Some customers' motors have an 11 mm shaft, but our gearhead's input is bored 14 mm. Make up the difference.

From the bore's mouth, z = 0, the bore runs 27 mm deep to a flat floor, and the motor's shaft fills it to that depth. A collar round the outside squeezes the bore shut over z = 0 to 10, where its wall is slit into four tongues. The grip must carry 1 N m running and 2 N m at starts, at 3,000 r/min, with the motor's shaft central. Pushing the motor in must not carry the piece out of the squeezed length. It is left out for 14 mm shafts, so it must slide in and out by hand. Allow for 3,000 a year.

A closed sleeve would resist the squeeze and pass little of it on. A single slit, 1 mm wide along the whole length, lets this one close on the shaft.

It is bored 11 mm and turned to 13.98 mm outside, so it slides into the 14 mm bore by hand and its wall is 1.49 mm all round. At 2 N m the grip has to hold 2 / 0.0055 = 364 N at the shaft's surface. That stresses the sleeve very little, so plain C45 serves, turned and then slit on the mill.

The length is 27 mm, the full depth of the bore. The piece stands on the floor, so a motor being pushed in can't drive it out from under the collar. Both ends are chamfered 0.3 mm inside and outside, which leads the shaft in, and tumbling removes the burrs of the slit.

The model, in CadQuery:

```python
"""Shaft bushing."""

import cadquery as cq

EDGE = 0.3  # edge break and lead-in
SLIP = 0.02  # play of a pilot in its bore; it comes off the pilot
ADAPTER_BACK = 92
MOTOR_SHAFT = 14
MOTOR_SHAFT_LENGTH = 31
BUSHING_BORE = 11  # for a motor with the thinner shaft
SHAFT_BACK = 88
SLIT = 1
BORE_FLOOR = ADAPTER_BACK - MOTOR_SHAFT_LENGTH
BUSHING_LENGTH = SHAFT_BACK - BORE_FLOOR  # it stands on the floor, so the motor can't push it from under the collar


def sleeve(bore, outside, length, edge=EDGE):
    return (
        cq.Workplane("XY")
        .circle(outside / 2)
        .circle(bore / 2)
        .extrude(length)
        .edges("%CIRCLE")
        .chamfer(edge)
    )


slit = cq.Workplane("XY").box(MOTOR_SHAFT, SLIT, BUSHING_LENGTH, centered=(False, True, False))

result = sleeve(BUSHING_BORE, MOTOR_SHAFT - SLIP, BUSHING_LENGTH).cut(slit)
```
